Scrap carts under a cutting machine are long troughs of 2 mm sheet that need closing at both ends. Measured from the floor, the trough's outer section is 460 mm wide at 30 mm, slopes out to 610 mm at 100 mm, steps level to 780 mm, and rises upright to its rim at 148 mm. One end of each cart also carries a pull handle of 12 mm rod, whose two feet stand 300 mm apart at 105 mm height; a loaded cart is pulled with about 300 N. The machine's skirt leaves 155 mm above the floor. Hot slag lands in the trough. Three carts a machine make 1800 ends a year.

The plate follows the trough's outer section exactly and is welded over the sheet's ends. Set inside, it would need a closer fit along seven edges; outside, the trough's own edge shows where it belongs.

It is 3 mm DC01, thicker than the trough, because the handle's pull enters at two small spots: 150 N at each 12 mm foot. The feet lie 43 mm below the rim, in the widest part of the plate.

The upper edge ends level with the rim at 148 mm, which leaves 7 mm under the skirt. Corners are rounded by 3 mm for the hands that empty the cart. At the two rim corners that alone isn't enough: the trough's own sheet ends square there and stands 1.2 mm proud of the rounding. After welding, the sheet's corners are ground flush with the plate's rounding, and the rounding's own edges are broken with them. The laser would leave the upper edge sharp, so it is broken by 0.5 mm on both faces before welding. Front and rear use the same blank, since the handle needs no holes, and the laser cuts it flat with no bends.

The part in CadQuery (millimetres):

```python
"""Cart end."""

import cadquery as cq

CART_SECTION = ((230, 30), (305, 100), (390, 100), (390, 148))
EDGE_BREAK = 0.5  # on both faces of the upper edge, for the hands

CART_LINE = [(-x, z) for x, z in CART_SECTION[::-1]] + list(CART_SECTION)

# after welding, the trough's corners are ground flush with the roundings at the rim
result = cq.Workplane("XY").polyline(CART_LINE).close().extrude(3).edges("|Z").fillet(3)

half, rim = CART_SECTION[-1]
for face, out in ((0, -EDGE_BREAK), (3, EDGE_BREAK)):
    bevel = [(rim - 2 * EDGE_BREAK, face + out), (rim + EDGE_BREAK, face + out), (rim + EDGE_BREAK, face - 2 * out)]
    result = result.cut(cq.Workplane("YZ").polyline(bevel).close().extrude(half, both=True))
```
